- Holds one replaceable cutting tooth on a mulching drum.
- Datum: the drum's axis and the radial plane of the tooth's back face.
- Drum: steel tube, 168 mm outside.
- Tooth: 50 wide and 30 thick, ahead of the plane. Its foot is at radius 112 and its tip at 180. It has an M16 thread through it at radius 134, for a cap screw 70 long put in from behind.
- The next holder sits 50 mm along the drum, turned by 83° or more.
- Nothing behind the tooth may rub on the wood.
- Load: 7 kN outward on the tooth at 2,500 rpm, and an assumed blow of 20 kN backward at the tip.
- Stones, soil and wet wood.
- 1,040 a year.

A tooth that hits a stump pushes backward, so the holder is a solid block behind it with a ledge under its foot. The screw clamps the tooth and holds it against the 7 kN outward. I plasma-cut the profile from 40 mm S355, which welds to the drum, and leave 4 mm on the tooth's two seats and under the screw head. A plasma cut this thick leans by about 1 mm, and a tooth clamped on it would bear on one edge and could work loose. So I drill the 10 mm corner hole, mill these three faces square and to size, and drill the 17.5 mm hole for the screw.

The block is 48 mm deep at the screw. That leaves 22 mm of the 70 mm screw in the tooth. Below the screw head the back slopes out to a foot about 100 mm long, cut to the drum's radius. A 20 kN blow bends the section at the ledge with about 110 MPa, and the long foot with about 30.

The top stops at radius 166 and falls toward the back, 14 mm or more inside the tip's path. A 10 mm round hole in the inner corner clears the tooth's sharp edge, so it seats on both faces. At 40 mm wide, the block stays hidden behind the 50 mm tooth.

The model, in FreeCAD:

```python
"""Tooth holder."""

import math
import FreeCAD as App
import Part
from FreeCAD import Vector

CLEAR = {3: 3.4, 4: 4.5, 5: 5.5, 6: 7, 8: 9, 10: 11, 12: 13.5, 16: 17.5}  # ISO 273
TIP_R = 180
DRUM_D = 168
TOOTH_T = 30
TOOTH_SEAT = 112
TOOTH_BOLT_R = 134
HOLDER_T = 40
HOLDER_BACK = 48


def rounded(points, radii):
    """A closed wire through points, with an arc at each corner that has a radius."""
    corners = []
    for k, (p, r) in enumerate(zip(points, radii)):
        if not r:
            corners.append([p])
            continue
        a = (points[k - 1] - p).normalize()
        b = (points[(k + 1) % len(points)] - p).normalize()
        half = a.getAngle(b) / 2
        middle = (a + b).normalize()
        corners.append([p + a * (r / math.tan(half)), p + middle * (r / math.sin(half) - r), p + b * (r / math.tan(half))])
    edges = []
    for k, corner in enumerate(corners):
        if len(corner) == 3:
            edges.append(Part.Arc(*corner).toShape())
        edges.append(Part.LineSegment(corner[-1], corners[(k + 1) % len(corners)][0]).toShape())
    return Part.Wire(edges)


def outline(points, x):
    """A closed outline in the YZ plane at x; a third number gives that corner a radius."""
    return Part.Face(rounded([Vector(x, p[0], p[1]) for p in points], [p[2] if len(p) > 2 else 0 for p in points]))


def barrel(d, start, end):
    run = Vector(*end) - Vector(*start)
    return Part.makeCylinder(d / 2, run.Length, Vector(*start), run)


profile = outline([(-TOOTH_T - 4, 60), (-TOOTH_T, TOOTH_SEAT), (0, TOOTH_SEAT), (0, TIP_R - 14), (HOLDER_BACK, TIP_R - 22, 8), (HOLDER_BACK, TOOTH_SEAT, 10), (74, 30)], -HOLDER_T / 2)
holder = profile.extrude(Vector(HOLDER_T, 0, 0))
holder = holder.cut(barrel(10, (-HOLDER_T / 2, 0, TOOTH_SEAT), (HOLDER_T / 2, 0, TOOTH_SEAT)))  # clears the tooth's corner
holder = holder.cut(barrel(DRUM_D, (-HOLDER_T / 2, 0, 0), (HOLDER_T / 2, 0, 0)))
holder = holder.cut(barrel(CLEAR[16], (0, 0, TOOTH_BOLT_R), (0, HOLDER_BACK, TOOTH_BOLT_R)))

result = holder.removeSplitter()
Part.show(result)
```
